For shipping, a brace is bolted to the stand that carries a process module's ozone generator. Design the bracket that takes the brace.

It stands on a steel plate 8 mm thick, 698 mm long and 170 mm deep. Measure from the plate's top face, its right end and its front edge. The brace comes from the front and is held by two M10 bolts, 24 and 61 mm from the right end and 102 mm above the plate. Its contact face lies 50 mm behind the front edge. A screw head 16 mm across stands 100 mm from the right end and 40 mm behind the front edge, and must stay reachable.

On a rough road the brace pushes or pulls with 600 N, front to back. The bracket stays on the tool for later moves. Fifty a year.

The load acts 102 mm above the plate, so the foot sees 600 N × 102 mm = 61 N m. A flat 4 mm strip as wide as this bracket, 81 mm, would reach 61 200 / 216 = 283 MPa there, above the 235 MPa at which S235 yields. Folding both sides back by 40 mm turns it into a channel, and the stress falls to about 19 MPa with the same sheet.

At 50 a year, laser cutting and two bends need no tooling. S235 welds straight to the steel plate, and the channel's three-sided foot gives the weld length in both directions.

The face is 129 mm high, which leaves 27 mm above the middle of the bolt holes. These are 11 mm, for M10 with some play for the brace. They sit 18 mm from the flanges' inner faces, so nuts and washers lie flat. The left flange ends 83 mm from the plate's end and leaves 9 mm to the screw head.

The part in OpenSCAD (millimetres):

```openscad
// Transport bracket. x runs to the right, y up and z to the front.
// The steel plate's right end lies at x = 298, its top face at y = 848 and its front edge at z = 50.

$fn = 96;

RACK_TOP = 840;
eps = 0.01;

x0 = 215;
x1 = 296;
y0 = RACK_TOP + 8;
y1 = 977;
t = 4;
depth = 40;

module bore(d, z0, z1, at = [[0, 0]]) {
    for (p = at)
        translate([p[0], p[1], z0 - eps])
            cylinder(d = d, h = z1 - z0 + 2 * eps);
}

// Level outline with its front corners rounded by r about the bend centres.
module bend_outline(r, bottom) {
    hull() {
        for (x = [x0 + 2 * t, x1 - 2 * t])
            translate([x, -2 * t])
                circle(r);
        translate([x0 + 2 * t - r, bottom])
            square([x1 - x0 - 4 * t + 2 * r, 1]);
    }
}

// Folded sheet with its outer face on z = 0. The left and right flanges run to -depth, with inside radius t.
module panel() {
    translate([0, y1, 0])
        rotate([90, 0, 0])
            linear_extrude(y1 - y0)
                difference() {
                    bend_outline(2 * t, -depth);
                    bend_outline(t, -depth - eps);
                }
}

difference() {
    panel();
    bore(11, -t, 0, [[237, 950], [274, 950]]);
}
```
